A driverless carrier has an arm on its front that holds a sensor mast 1.3 m ahead. This part gives the arm's foot something to bolt to on the front girder.

- The girder is an upright I-section at the frame's end face. Its flanges' inner faces are at heights 777 and 943 mm, their edges are flush with the end face, and its web lies 86 mm behind that face.
- The arm's foot is a 15 mm plate, 400 mm wide, flat on the end face.
- Six of its eight M12 x 35 bolts go in here, 175 mm to each side of the middle, at heights 795, 860 and 925. The other two hold its lower end to an upright under the girder, at height 600.
- A bundle of leads passes through a 70 mm hole in foot and web, on the middle at height 825.
- Mast and arm pull a bolt with at most 1.2 kN, but the mast must not nod.
- Indoor use; six a year.

The girder's web is 86 mm too far back to take the bolts, so a plate closes the girder's open side, flush with its flanges. It is S355, laser-cut to 400 x 166 mm, which fills the height between the flanges and matches the foot's width. It is to be welded along both long edges, so the pull goes straight into the flanges and not into the thin web. With only 66 mm between plate and web, the seams must be laid from the front, where the foot covers them. Square edges would leave no groove there: a bead would hold the foot off, and grinding it flush would take most of it away. So both long front edges are milled to a bevel of 6 mm at 45 degrees, and the seams that fill the grooves are ground flush.

The plate is 20 mm thick. A 35 mm bolt through the 15 mm foot has 20 mm left, so it fills the thread and ends flush. That is 1.7 diameters of thread, far more than 1.2 kN needs; the thickness serves stiffness.

The six M12 holes are drilled in a jig and tapped right through, 25 mm from the plate's ends. The 70 mm hole for the leads is cut with the outline.

The part in build123d (millimetres):

```python
"""Outrigger pad, drawn lying down: Y is the height above the floor, the back is on z = 0, and the arm's foot bears on the face at z = 20."""

from build123d import *

TOP = 960
DECK_T = 5
FRAME_TOP = TOP - DECK_T
GIRDER_H = 190
FLANGE_T = 12
GIRDER_LOW = FRAME_TOP - GIRDER_H
WEB_LOW, WEB_TOP = GIRDER_LOW + FLANGE_T, FRAME_TOP - FLANGE_T
WEB_H = WEB_TOP - WEB_LOW
WEB_Z = (WEB_TOP + WEB_LOW) / 2
ARM_FLANGE_W = 400
ARM_PAD_T = 20
ARM_PAD_BEVEL = 6  # room for the seams, which are ground flush under the arm's foot
ARM_BOLT_X = 175
ARM_BOLT_Z = (795, 860, 925)
ARM_BOLTS = [(s * ARM_BOLT_X, z) for s in (-1, 1) for z in ARM_BOLT_Z]
ARM_WAY_Z, ARM_WAY_D = 825, 70
LOW = (Align.CENTER, Align.CENTER, Align.MIN)


def holes(points, d, depth=None, on=Plane.XY):
    """Holes into a face of the piece in hand; without a depth, right through."""
    with Locations(on), Locations(*points):
        Hole(d / 2, depth)


with BuildPart() as pad:
    with Locations((0, WEB_Z)):
        Box(ARM_FLANGE_W, WEB_H, ARM_PAD_T, align=LOW)
    chamfer(pad.edges().filter_by(Axis.X).group_by(Axis.Z)[-1], ARM_PAD_BEVEL)
    holes(ARM_BOLTS, 12)
    holes([(0, ARM_WAY_Z)], ARM_WAY_D)

result = pad.part
```
